A crop camera hangs on two rods behind a rover's mast. The part wanted joins the rods to the mast and lets a hand swing the arm. Datum: mast axis at the part's underside, x along the arm, z up, in mm.

- Mast: 20.64 tube. A 4 mm pin, 30 long, crosses it along x at z = 9. It must carry the part's height and stop the pan at 30° each way. The pin is driven in after the part is on the mast.
- Rods: two, 6.35 × 92, at y = 18, z = 10 and 25, far ends at x = 87. Both ends are tapped M3, 10 deep; screws are M3 × 12.
- The pan must lock at any angle with one screw.
- Load: 10 N by hand, any direction, at up to x = 127.
- Greenhouse, to 40 °C and damp.
- Quantity: ten a year.

Clamping puts hoop tension in the ring, so I print it upright in PETG, with layers running round the mast. At ten a year a print also makes the pan windows without special cutters.

The ring is 30 mm outside, 20.8 bore and 18 high. The pin's windows are 4.8 mm high and leave 6.6 mm of ring above and below. Their sides end the pan at 30°. They need supports under their roofs. A 2 mm slit and ears 17 mm wide take the locking bolt at y = −20, opposite the rods.

The rods sit in a boss 18 by 14 mm and 32 high, in 6.6 mm seats 14 mm deep. Behind each is 4 mm of wall for the M3 × 12 screw, which leaves 8 mm in the rod's thread. A 10 N vertical push acts up to 118 mm beyond the boss. Across the 15 mm rod spacing that is at most 79 N in each rod, which the seats and screws hold.

The part in FreeCAD (millimetres):

```python
"""Arm clamp."""

import math
import FreeCAD as App
import Part
from FreeCAD import Vector

M3_CLEAR, M4_CLEAR = 3.4, 4.5
CLAMP_BORE, CLAMP_SLIT, CLAMP_EARS = 20.8, 2, 17
PIN_D = 4
PAN_PIN_L = 30
PAN = 30
BLOCK = (36, 34, 36)
WINDOW_Z = 9
ARM_RING_D = 30
ARM_RING_H = 18
ARM_BOLT_Y = -20
ARM_BOSS = (18, 14, 32)
ROD_X = -5
ROD_Y = 18
ROD_Z = 17.5
ROD_PITCH = 15
ROD_SEAT_D = 6.6
ALONG_X = Vector(1, 0, 0)


def rounded_box(length, width, height, radius, corner):
    """A box with its four upright edges rounded."""
    box = Part.makeBox(length, width, height, corner)
    middle = corner.z + height / 2
    upright = [e for e in box.Edges if abs(e.CenterOfMass.z - middle) < 1e-3]
    return box.makeFillet(radius, upright)


def pan_window():
    """The room in which both ends of a stop pin travel as its clamp is panned."""
    reach, slant = PAN_PIN_L / 2 + 0.4, math.radians(PAN)
    half = PIN_D / 2 + 0.4
    bottom = WINDOW_Z - half
    points = [Vector(s * x, s * (abs(x) * math.tan(slant) + PIN_D / 2 / math.cos(slant)), bottom) for s in (1, -1) for x in (reach, 0, -reach)]
    sweep = Part.Face(Part.makePolygon(points + points[:1])).extrude(Vector(0, 0, 2 * half))
    length, width = BLOCK[0] + 2, PIN_D + 1
    slot = Part.makeBox(length, width, 2 * half, Vector(-length / 2, -width / 2, bottom))  # the pin is driven in and out here
    return sweep.fuse(slot).removeSplitter()


ROD_ZS = [ROD_Z - ROD_PITCH / 2, ROD_Z + ROD_PITCH / 2]

ring = Part.makeCylinder(ARM_RING_D / 2, ARM_RING_H)
ears = rounded_box(CLAMP_EARS, 7 - ARM_BOLT_Y, ARM_RING_H, 2, Vector(-CLAMP_EARS / 2, ARM_BOLT_Y - 7, 0))
boss = rounded_box(*ARM_BOSS, 2, Vector(-ARM_BOSS[0] / 2, ROD_Y - ARM_BOSS[1] / 2, 0))
clamp = ring.multiFuse([ears, boss]).removeSplitter()

clamp = clamp.cut(Part.makeCylinder(CLAMP_BORE / 2, ARM_BOSS[2]))
clamp = clamp.cut(Part.makeCone(CLAMP_BORE / 2 + 0.6, CLAMP_BORE / 2, 0.6))
clamp = clamp.cut(Part.makeBox(CLAMP_SLIT, ARM_RING_D, ARM_RING_H, Vector(-CLAMP_SLIT / 2, -ARM_RING_D, 0)))
clamp = clamp.cut(Part.makeCylinder(M4_CLEAR / 2, CLAMP_EARS, Vector(-CLAMP_EARS / 2, ARM_BOLT_Y, ARM_RING_H / 2), ALONG_X))
for z in ROD_ZS:
    clamp = clamp.cut(Part.makeCylinder(M3_CLEAR / 2, ARM_BOSS[0], Vector(-ARM_BOSS[0] / 2, ROD_Y, z), ALONG_X))
    clamp = clamp.cut(Part.makeCylinder(ROD_SEAT_D / 2, ARM_BOSS[0] / 2 - ROD_X, Vector(ROD_X, ROD_Y, z), ALONG_X))
clamp = clamp.cut(pan_window())

result = clamp.removeSplitter()
Part.show(result)
```
